Twenty a year, four to each robot. This part sits on a wheel axle between two 6004 ball bearings and sets how far apart their inner rings are.

Datum: the face of the inboard bearing that looks towards the wheel. The other bearing's inner ring must stop 22.0 mm from it. The shaft is 20 mm across. The inner rings' shoulders are about 27 mm across, and beyond that come the balls and seals, which must not be touched. The housing round the bearings has its own two shoulders 21.7 mm apart, with a 37 mm bore between them.

A nut on the axle's end clamps hub, bearings and this part together with up to 10 kN. The space is closed but can get damp.

All the nut's force passes through this piece, so it is a plain steel sleeve with two square faces. Its length is 22 mm, 0.3 mm more than the distance between the housing's shoulders. The inner rings therefore meet the sleeve before the outer ring can reach its shoulder, and the nut does not load the balls.

The bore is 20.2 mm, which slides over the 20 mm shaft. The outside is 26 mm, which stays inside the rings' 27 mm shoulders and clear of the seals. Inside the 0.3 mm chamfers each face has about 167 mm², so 10 kN gives 60 MPa, which C45 takes easily.

It is turned from bar and zinc-plated against the damp.

The model, in CadQuery:

```python
"""Bearing spacer. The axle runs along z, with the wheel towards +z; the inboard bearing's face, the datum, is at z = -40.5."""

import cadquery as cq

AXLE_BEARING_W = 12
AXLE_BEARINGS = (-52.5, -18.5)

INNER_SEAT = AXLE_BEARINGS[0] + AXLE_BEARING_W

result = (
    cq.Workplane("XY", origin=(0, 0, INNER_SEAT))
    .circle(13)
    .circle(10.1)
    .extrude(AXLE_BEARINGS[1] - INNER_SEAT)
    .edges("%CIRCLE")
    .chamfer(0.3)
)
```
